Satellite antennas stand on thin masts above our drone, and each antenna's lead has to be held beside its mast so that it can't whip about in the rotors' wash.

The mast is a plain aluminium rod, 4 mm across, with at least 115 mm free between its foot and the antenna's seat. Its upper end is still open when your part goes on. The lead is 2.5 mm across with a soft rubber jacket. It already carries its plugs, so it has to go in from the side and come out again for repair.

The part must stay where it is put, and be light, since the mast's sway frequency matters. It works outdoors. Yearly need: 60.

Sixty a year don't pay for a mould, and the lead's side needs lips that give, so this is powder-printed PA12. The section is the same all along, so loose powder falls straight out.

The mast's side is a closed ring, slid on from the open end. Its 4.4 mm bore leaves 0.2 mm all round for glue, and the wall is 1.3 mm. The lead lies in a 3.2 mm channel, 5 mm from the mast's centre, which leaves 1.2 mm of nylon between the two bores. A 2 mm slot opens the channel: the 2.5 mm jacket squeezes through by 0.5 mm and then sits loose behind the lips.

A length of 28 mm guides the lead parallel to the mast and gives the glue about 350 mm² on the rod.

The part in OpenSCAD (millimetres):

```openscad
// Mast clip. Holds the antenna's lead to its mast.

$fn = 96;

MAST_D = 4;  // the antennas sway on it at 28 and 31 Hz, under the rotors' 40 to 62
CLIP_H = 28;
CLIP_PITCH = 5;
CLIP_BORE = MAST_D + 0.4;
CLIP_WALL = 1.3;

module clip() {
    linear_extrude(CLIP_H)
        difference() {
            union() {
                circle(CLIP_BORE / 2 + CLIP_WALL);
                translate([0, -CLIP_PITCH]) circle(3);
                translate([-3, -CLIP_PITCH]) square([6, CLIP_PITCH]);
            }
            circle(CLIP_BORE / 2);
            translate([0, -CLIP_PITCH]) {
                circle(1.6);
                translate([-1, -4]) square([2, 4]);
            }
        }
}

clip();
```
